- Joins a ball-spline nut to the end of a thin tube. Together they form the outer half of a telescopic shaft that turns a robot's gripper.
- Nut: 12 mm outside, 21 mm long. A key of 2 × 2 × 8 mm sits halfway along it, in a keyway 1.2 mm deep, and sets its angle.
- Tube: aluminium, 12 mm outside, 10 mm inside. Its end meets the nut.
- A 6 mm spline shaft slides through both.
- At full inward travel a rubber buffer, 16 mm outside and 6 mm inside, strikes this part's top. Force up to 583 N.
- Torque 3.5 N m peak, reversing several times a second. No lash allowed, and the tube must run true with the nut.
- It swings with every pick, so keep it light.
- One per robot, 150 a year.

Lash is the main risk, so nut and tube are both bonded and no screw or pin carries the torque. The nut's bond has to take 3,500 / (6 × π × 12 × 21) = 0.7 MPa.

The sleeve is turned from 6061, 16.5 mm outside and 79.5 mm long. The nut's seat is reamed to 12 mm over the nut's full length. The drilled hole before it runs 0.5 mm further, so the reamer needn't cut to the bottom. A drill's usual 118° point would reach 1.1 mm deeper at the edge of the 8 mm hole, right through the 1 mm lip at the top. So a flat-bottomed drill finishes this hole, and the reamer's lead is ground shorter than 0.5 mm.

Below the seat, a 12.1 mm bore takes 57 mm of the tube. The 0.1 mm of glue gap over that length lets the tube lean by no more than 0.1°.

A 1 mm lip with an 8 mm hole closes the top. It lets the shaft through and gives the buffer a face to strike.

A window of 8.1 × 2.1 mm in the wall takes the key, which sets the nut's angle while the bond cures. The lower end tapers down to the tube.

The part in build123d (millimetres):

```python
"""Nut sleeve."""

from build123d import *

LEAD = 0.5  # the top's chamfer, the lower rim's width, and the pilot hole's run past the seat
SPLINE_NUT = (12, 21)
NUT_KEY, NUT_KEYWAY_DEEP = (2, 8), 1.2  # DIN 6885 A 2 x 2 x 8
TUBE_D = 12
GLUE_GAP = 0.1
NUT_SLEEVE, NUT_SLEEVE_LIP = (16.5, 79.5), (8, 1)
NUT_SUNK = NUT_SLEEVE_LIP[1] + LEAD  # the nut's seat is reamed over its whole length, and the pilot hole runs on to the lip


def pilot_drill(diameter):
    """The drill that goes before a reamer."""
    return round(diameter - 0.2, 1)


def half_section(*points):
    """The outline of a round piece, as (radius, z)."""
    with BuildSketch(Plane.XZ) as section:
        with BuildLine():
            Polyline(*points, close=True)
        make_face()
    return section.sketch


def nut_sleeve_section():
    """The top is z = 0."""
    (outside, long), (hole, lip), seat, glued = NUT_SLEEVE, NUT_SLEEVE_LIP, SPLINE_NUT[0] / 2, (TUBE_D + GLUE_GAP) / 2
    nut_end, drilled = -NUT_SUNK - SPLINE_NUT[1], pilot_drill(SPLINE_NUT[0]) / 2
    return half_section((hole / 2, 0), (outside / 2 - LEAD, 0), (outside / 2, -LEAD), (outside / 2, 3 - long), (glued + LEAD, -long), (glued, -long), (glued, nut_end), (seat, nut_end),
                        (seat, -NUT_SUNK), (drilled, -NUT_SUNK), (drilled, -lip), (hole / 2, -lip))


NUT_KEY_Z, NUT_KEY_X = -NUT_SUNK - SPLINE_NUT[1] / 2, SPLINE_NUT[0] / 2 - NUT_KEYWAY_DEEP


def key_slot(z, play=0.0):
    """The outline of the nut's key, on the floor of its keyway."""
    with BuildSketch(Plane.YZ.offset(NUT_KEY_X)) as slot:
        with Locations((0, z)):
            SlotOverall(NUT_KEY[1] - play, NUT_KEY[0] - play, rotation=90)
    return slot.sketch


with BuildPart() as sleeve:
    revolve(nut_sleeve_section())
    extrude(key_slot(NUT_KEY_Z, -GLUE_GAP), amount=NUT_SLEEVE[0], mode=Mode.SUBTRACT)  # window of the key

result = sleeve.part
```
